Please design the sheet for the stator of an outer-rotor motor with 18 slots and 20 poles. A stack of 28 sheets, just under 10 mm long, goes into each motor: 28,000 sheets a year.

From the motor's axis outward:

- Aluminium hub: 44.96 mm outside diameter. The stack is bonded on it.
- Three round keys, 2.5 mm in diameter, centred on a 44.3 mm circle 120° apart, stop the stack from turning.
- Rotor magnets: inner face on 60.8 mm. We want an air gap of 0.4 mm.

Every tooth gets its own coil of 15 turns, wound in place from 0.7 mm wire on a thin liner. The coil builds up 2.15 mm on each side of the tooth. The motor runs at 3,000 rpm, peaks at 1.86 N·m, and its winding may reach 125 °C, at which the driver switches the current off.

Ten pole pairs at 3,000 rpm put the flux through 500 cycles a second, so thin electrical steel is needed to limit eddy currents. M270-35A at 0.35 mm gives a 9.8 mm stack. At 28,000 sheets a year a progressive die is worthwhile, and every sheet comes out alike.

The outside is 60 mm for the 0.4 mm gap, and the bore is 45 mm. Teeth are 3.6 mm wide. Between neighbouring teeth the slot has room for two coils of 2.15 mm build. Its mouth is 2 mm, wide enough to lay in 0.7 mm wire, and the tooth tips spread beside it to hold the coils in.

The ring behind the slots is only about 1.9 mm deep at its thinnest. I put the three key grooves directly behind teeth, where they cut least into the flux path.

Slot corners have a 0.2 mm radius for the punch. The strip comes coated with bonding varnish, which insulates the sheets and bakes them together without welds or rivets.

The model, in CadQuery:

```python
"""Stator lamination. The strip comes coated with bonding varnish, which insulates the sheets and bakes them into a stack."""

import math
import cadquery as cq

CLEAR = 0.1  # play on the diameter of a pin in a hole that isn't reamed
HUB_D = 45
PLANET_START = 30
KEY_D = 2.5
KEY_COUNT = 3
KEY_CIRCLE_D = 44.3
KEY_START = 50
SLOTS = 18
STATOR_D = 60
SHEET = 0.35
TOOTH_WIDTH, TOOTH_ROOT, TOOTH_SHOE, SLOT_MOUTH, SLOT_R = 3.6, 24.3, 29, 2, 0.2


def polar(radius, angle):
    return radius * math.cos(math.radians(angle)), radius * math.sin(math.radians(angle))


def turned(point, angle):
    c, s = polar(1, angle)
    return point[0] * c - point[1] * s, point[0] * s + point[1] * c


def circle_of(diameter, count, start=0):
    return [polar(diameter / 2, start + k * 360 / count) for k in range(count)]


KEYWAY_PLACES = circle_of(KEY_CIRCLE_D, KEY_COUNT, KEY_START - PLANET_START)  # each behind a tooth; the stack is fitted turned by PLANET_START


def slot_corners():
    """(x, y) of the corners of the winding slot on +x, open to the outside."""
    half = 180 / SLOTS
    c, s = polar(1, half)
    side = [turned(p, -half) for p in ((TOOTH_ROOT, TOOTH_WIDTH / 2), (TOOTH_SHOE, TOOTH_WIDTH / 2),
                                       (TOOTH_SHOE, (TOOTH_SHOE * s - SLOT_MOUTH / 2) / c))]
    side.append((STATOR_D / 2 + 0.5, -SLOT_MOUTH / 2))
    return [(TOOTH_ROOT / c, 0), *side, *((x, -y) for x, y in side[::-1])]


corners = slot_corners()
slot_profile = cq.Sketch().polygon([*corners, corners[0]]).vertices().fillet(SLOT_R)
slot = cq.Workplane("XY").placeSketch(slot_profile).extrude(SHEET).val()

lamination = (
    cq.Workplane("XY")
    .circle(STATOR_D / 2)
    .circle(HUB_D / 2)
    .extrude(SHEET)
    .polarArray(0, 180 / SLOTS, 360, SLOTS)
    .eachpoint(lambda loc: slot.moved(loc), True, "cut")
    .pushPoints(KEYWAY_PLACES)
    .circle((KEY_D + CLEAR) / 2)
    .cutBlind(SHEET)
)

result = lamination
```
